In a small gearbox, a thin aluminium wheel drives this pinion, and the two turn together on a fixed pin at up to 3,590 rpm.

- Pin: hardened and ground steel, 1.5 mm h5. Heights are from the bush face at its foot.
- Wheel to be carried: 0.8 mm thick, from z 0.05 to 0.85 mm.
- Driven wheel: 36 teeth, module 0.3, 20°, shifted −0.4, tip diameter 11.16 mm, 6.75 mm away, z 1.3 to 2.3 mm. The ratio is 4:1.
- Another gear turns on the same pin from z 2.75 mm up.
- Torque is 0.017 N·m at stall and a third of that steadily.
- It is greased once, at assembly.
- Make 50,000 a year.

Phosphor bronze makes good teeth at this torque and also runs on hardened steel, so the pinion needs no separate bearing. There would be no room for one: under the roots of the nine teeth only 0.355 mm of wall remains round the bore.

It is turned from bar, reamed and hobbed over its full length. The lowest 0.8 mm is reduced to 3.0 mm diameter, and these shortened teeth press into a matching hole in the wheel. The step up to the full 3.54 mm seats the wheel.

The bore is reamed to 1.54 mm. I expect pressing to close it by about 0.007 mm, which leaves some 0.03 mm of running clearance on the pin without a second reaming. The length is 2.65 mm in a space of 2.75 mm, so it floats between bush and upper gear. The bore is chamfered 0.1 mm at both ends.

The part in CadQuery (millimetres):

```python
"""First pinion. Its z = 0 is the spigot's end, 0.05 above the bush face; the constants' heights have that face at 16.7."""

import math
import cadquery as cq

STAGES = [(0.3, 7, 40, 0.8), (0.3, 9, 36, 1.0), (0.3, 9, 36, 2.6), (0.4, 14, 31, 3.0)]
PRESSURE_ANGLES = [25, 20, 25, 25]
SHIFT = 0.5
TOPPINGS = [0.15, 0.1, 0.15, 0.15]
FACES = [stage[3] for stage in STAGES]
PINION_D = [m * (pinion + 2 + 2 * SHIFT - 2 * topping) for (m, pinion, _, _), topping in zip(STAGES, TOPPINGS)]
FIRST_BORE = 1.54
BUSH_FLANGE_T = 0.2
DECK_BUSH_Z = 16.5
END_PLAY, GEAR_GAP, TOOTH_EDGE = 0.05, 0.45, 0.1
WHEEL_Z = [DECK_BUSH_Z + BUSH_FLANGE_T + END_PLAY]  # undersides of the four wheels
WHEEL_Z.append(WHEEL_Z[0] + FACES[0] + GEAR_GAP)
THIRD_Z = WHEEL_Z[1] + FACES[1] + GEAR_GAP
GEAR_TOP = THIRD_Z + FACES[3]
WHEEL_Z += [GEAR_TOP + GEAR_GAP + END_PLAY, THIRD_Z]
TRAIN_TOP = WHEEL_Z[2] + FACES[2] + TOOTH_EDGE  # the pinions' ends take the thrust, clear of the third wheel
HAT_T = 1.2
HAT_Z = GEAR_TOP - HAT_T
PINIONS = {
    1: (THIRD_Z - END_PLAY - WHEEL_Z[0], 3.0, FACES[0]),
    2: (TRAIN_TOP - END_PLAY - HAT_Z, 3.0, HAT_T),
    3: (TRAIN_TOP - THIRD_Z, 5.8, FACES[2] + TOOTH_EDGE),
}


def polar(r, angle):
    return (r * math.cos(angle), r * math.sin(angle))


def flank(stage, teeth, shift, tip_d, thinning=0.0, relief=0.0):
    """One involute flank from root to tip, as (radius, angle from the tooth's middle). With a relief, it starts that many modules above the root."""
    module, alpha = STAGES[stage][0], math.radians(PRESSURE_ANGLES[stage])
    base, root = module * teeth / 2 * math.cos(alpha), module * (teeth / 2 - 1.25 + shift + relief)
    half = (math.pi / 2 + 2 * shift * math.tan(alpha) - thinning / module) / teeth + math.tan(alpha) - alpha
    start = max(base, root)
    points = []
    for r in (start, start + 0.4 * (tip_d / 2 - start), tip_d / 2):
        roll = math.acos(base / r)
        points.append((r, half - math.tan(roll) + roll))
    return [(root, half)] + points if root < base else points


def toothed(teeth, side):
    """The outline of a gear with the given flank, a tooth on +x."""
    pitch = 2 * math.pi / teeth
    gear = cq.Workplane("XY").moveTo(*polar(side[0][0], -side[0][1]))
    for k in range(teeth):
        at = k * pitch
        rising, falling = ([polar(r, at + way * a) for r, a in side] for way in (-1, 1))
        if len(side) > 3:
            gear = gear.lineTo(*rising[1])
        gear = (
            gear.threePointArc(rising[-2], rising[-1])
            .threePointArc(polar(side[-1][0], at), falling[-1])
            .threePointArc(falling[-2], falling[-3])
        )
        if len(side) > 3:
            gear = gear.lineTo(*falling[0])
        gear = gear.threePointArc(polar(side[0][0], at + pitch / 2), polar(side[0][0], at + pitch - side[0][1]))
    return gear.close()


def turned(profile):
    """A round piece from its half section (radius, height), revolved about z."""
    return cq.Workplane("XZ").polyline(profile).close().revolve(360, (0, 0, 0), (0, 1, 0))


def pinion_profile(gear):
    """The blank of a gear's pinion, from the spigot's end at z = 0 to the free end."""
    length, spigot_d, spigot_l = PINIONS[gear]
    r, e = PINION_D[gear] / 2, TOOTH_EDGE
    return [(spigot_d / 2 - e, 0), (spigot_d / 2, e), (spigot_d / 2, spigot_l), (r, spigot_l), (r, length - e), (r - e, length)]


def bored(profile, bore):
    """A blank's half section with a through hole, chamfered at both ends."""
    length, r, e = profile[-1][1], bore / 2, TOOTH_EDGE
    return [(r, e), (r + e, 0), *profile, (r + e, length), (r, length - e)]


stage = 1
section = bored(pinion_profile(1), FIRST_BORE)

teeth = STAGES[stage][1]
gear = toothed(teeth, flank(stage, teeth, SHIFT, PINION_D[stage] + 0.01)).extrude(max(z for _, z in section), both=True)

result = turned(section).intersect(gear)
```
